The connector end of a robot's control box needs a panel that closes the wall round four sockets. Heights count from the box's underside, sideways positions from its centre (plus is to the right, seen from outside), depths from its middle. Upper and lower shell leave an opening 65.2 mm wide at height 22, where they meet, narrowing by 1° above and below, from height 18 to 38.5, its corners rounded to 3.8 mm; the wall lies between depths 54.5 and 56. Sockets stand on a board 1.6 mm thick, its top at height 22.6 and its edge at depth 54.1, with the corners cut away beyond 29.7 to either side; their mouths are at depth 56.8: one 12 wide and 11 high at −23.1, and three 12.4 wide and 13 high at −7.7, 7.7 and 23.1. Pupils push and pull plugs here daily, so the panel must not come out. 100,000 a year.

The panel is trapped by the shells, so it needs no screws. It is 65 mm wide where they meet and narrows by the same 1° both ways, with 0.1 mm of play at the sides. Two ears, 14 mm high and 1 mm thick, stand behind the wall and reach 0.5 to 0.7 mm past the opening, which stops the panel from being pulled out. The board's edge, 0.05 mm behind the panel, stops it from being pushed in.

At 2.65 mm thick, its face is level with the socket mouths. Each window is 0.2 mm larger than its socket and widens outward by 1°. That leaves webs of at least 2.7 mm between the three equal windows.

ABS is tough enough for plugs that knock against it. The panel is moulded flat and parted at its back. The sprue feeds an ear, so its stub is hidden inside the box.

The part in build123d (millimetres):

```python
"""Motor end plate, lying flat: its back, at depth 54.15 in the box, is on z = 0; y is the height in the box, and x runs to the right as seen from outside."""

import math
from build123d import *

PITCH = 8
DRAFT = 1
JACK = (12.4, 13)
USB = (12, 11)
BRICK_SPLIT = 22
FLOOR_TOP = 18
PANEL_W, PANEL_TOP, PANEL_R, PANEL_BACK, PANEL_FACE = 65, 38.4, 4, 54.15, 56.8
PORT_PITCH = 15.4
PORTS = [(n - 1.5) * PORT_PITCH for n in range(4)]
MAIN_BOARD, MAIN_BOARD_Z = (67, 108.2, 1.6), 21
Z = Vector(0, 0, 1)


def drafted(outline, start, end, angle=DRAFT):
    """The outline drawn out from height start to height end, narrowing by the draft."""
    neutral = Plane((0, 0, start), z_dir=Z if end > start else -Z)
    prisms = [Solid.extrude(Pos(Z=start) * face, Z * (end - start)) for face in outline.faces()]
    return Part([p.draft([f for f in p.faces() if abs(f.normal_at().Z) < 0.1], neutral, angle) for p in prisms])


def pad(width, length, *points, radius=0):
    with BuildSketch() as sketch:
        with Locations(*(p[:2] for p in points or [(0, 0)])):
            RectangleRounded(width, length, radius) if radius else Rectangle(width, length)
    return sketch.sketch


def figure(*points):
    """A closed polygon that faces +z."""
    area = sum(a[0] * b[1] - a[1] * b[0] for a, b in zip(points, points[1:] + points[:1]))
    with BuildSketch() as sketch:
        Polygon(*(points if area > 0 else points[::-1]), align=None)
    return sketch.sketch


def lean(depth):
    return depth * math.tan(math.radians(DRAFT))


def panel_outline(gap=0):
    """An end plate seen from outside; it is widest where the two shells meet."""
    half = PANEL_W / 2 + gap
    with BuildSketch() as outline:
        add(figure(*((s * (half - lean(abs(z - BRICK_SPLIT))), z) for s in (-1, 1) for z in (FLOOR_TOP, BRICK_SPLIT, PANEL_TOP + gap)[::s])))
        fillet([v for v in outline.vertices() if abs(v.Y - BRICK_SPLIT) > 1], PANEL_R - 0.2)
    return outline.sketch


MAIN_BOARD_TOP = MAIN_BOARD_Z + MAIN_BOARD[2]
sockets = [USB] + [JACK] * 3

with BuildPart() as plate:
    add(drafted(panel_outline(), 0, PANEL_FACE - PANEL_BACK))
    with BuildSketch():  # ears that stand behind the shells' walls
        with Locations((0, (FLOOR_TOP + PANEL_TOP) / 2)):
            with GridLocations(PANEL_W - 1.8, 0, 2, 1):
                Rectangle(3, 14)
    extrude(amount=-1)
    for x, (w, h) in zip(PORTS, sockets):
        add(drafted(pad(w + 0.2, h + 0.2, (x, MAIN_BOARD_TOP + h / 2)), 0, PITCH, -DRAFT), mode=Mode.SUBTRACT)

result = plate.part
```
